Two flat battery packs lie one above the other across the rear of an indoor robot, and a part at each end must hold them while letting them slide out rearward. Measured from the axle centre on the deck's upper face, each pack is 70 mm long (x 110 to 180), 111 mm wide and 20 mm thick with half-round side edges, weighs 0.3 kg and is centred 15 or 45 mm up, with leads leaving sideways at x 172; M4 x 70 bolts pass down through the 4 mm deck at x 112 and 150, 61 mm off centre. A tie wire behind the packs is held by M4 screws 61 mm off centre at heights 5.5, 30 and 54.5 mm, and an M4 lead clip sits on top at x 139, also 61 mm off centre; the year's need is two, one for each end.

The frame is a 79 x 23 x 60 mm block with two pockets open to the rear. Each pocket takes 12.5 mm of a pack's end, with 0.3 mm of play all round. The packs stand 1 mm proud at the back, so the tie wire bears on them and not on the frame.

Pockets, bolt holes and wire screws are symmetrical about mid-height. Turned over, the same piece therefore serves the other end.

A 6 mm slit through the outer wall of each pocket lets the leads out sideways and slides past them when a pack is drawn.

PETG is printed with the flat outer face down, so pockets and hollows open upward. The front wall and the shelf between the packs are hollow, with 2.4 mm skins, because the packs are light. The outer wall is 10.2 mm thick to hold the bolts and the 9 mm deep insert holes. The holes are drilled after printing.

The part in FreeCAD (millimetres):

```python
"""Rear frame. End cap of the two packs: a pocket for each, and a slit for its leads. Turned over, it serves the other side. z = 0 is mid-height, 30 mm above the deck's upper face."""

import FreeCAD as App
import Part
from FreeCAD import Vector

CLEAR = {3: 3.4, 4: 4.5, 5: 5.5}
INSERT_L = {3: 6, 4: 6}  # length of the heat-set inserts, which are melted into holes 1 mm wider than their thread
INSERT_ROOM = 3  # hole beyond an insert
REAR_X, REAR_Y, REAR_H = (100, 179), (43, 66), 60
PACK = (70, 111, 20)
PACK_PITCH = 30
PACK_PLAY = 0.3
PACK_X = REAR_X[1] + 1 - PACK[0] / 2
REAR_SLIT, REAR_BOLT_XS, REAR_BOLT_Y = (16, 6), (112, 150), 61
REAR_WALL, REAR_CORE = 2.4, (62, 4.6)  # the front wall and the shelf between the packs are hollow from the inside: length, height
LASH_PITCH = 24.5
P_CLIP_REACH = 13
P_CLIP_X = 126


def block(x0, x1, y0, y1, z0, z1):
    """A box between its faces."""
    return Part.makeBox(x1 - x0, y1 - y0, z1 - z0, Vector(x0, y0, z0))


def bore(d, depth, at, along):
    """A round hole from a point along a direction."""
    return Part.makeCylinder(d / 2, depth, Vector(*at), Vector(*along))


def insert_hole(m, at, along):
    return bore(m + 1, INSERT_L[m] + INSERT_ROOM, at, along)


frame = block(*REAR_X, *REAR_Y, -REAR_H / 2, REAR_H / 2)
cuts = []
for z in (-PACK_PITCH / 2, PACK_PITCH / 2):
    half_y, half_z = PACK[1] / 2 + PACK_PLAY, PACK[2] / 2 + PACK_PLAY
    pocket = block(PACK_X - PACK[0] / 2, PACK_X + PACK[0] / 2, -half_y, half_y, z - half_z, z + half_z)
    cuts.append(pocket.makeFillet(6, [e for e in pocket.Edges if e.BoundBox.XLength > 1]))
    cuts.append(block(REAR_X[1] - REAR_SLIT[0], REAR_X[1], *REAR_Y, z - REAR_SLIT[1] / 2, z + REAR_SLIT[1] / 2))
front = REAR_X[0] + REAR_WALL
cuts.append(block(front, PACK_X - PACK[0] / 2 - REAR_WALL, REAR_Y[0], REAR_Y[1] - REAR_WALL, REAR_WALL - REAR_H / 2, REAR_H / 2 - REAR_WALL))
cuts.append(block(front, front + REAR_CORE[0], REAR_Y[0], PACK[1] / 2 + PACK_PLAY, -REAR_CORE[1] / 2, REAR_CORE[1] / 2))
for x in REAR_BOLT_XS:
    cuts.append(bore(CLEAR[4], REAR_H + 2, (x, REAR_BOLT_Y, -REAR_H / 2 - 1), (0, 0, 1)))
for z in (-LASH_PITCH, 0, LASH_PITCH):
    cuts.append(insert_hole(4, (REAR_X[1], REAR_BOLT_Y, z), (-1, 0, 0)))
cuts.append(insert_hole(4, (P_CLIP_X + P_CLIP_REACH, REAR_BOLT_Y, REAR_H / 2), (0, 0, -1)))

for tool in cuts:
    frame = frame.cut(tool)

result = frame.removeSplitter()
Part.show(result)
```
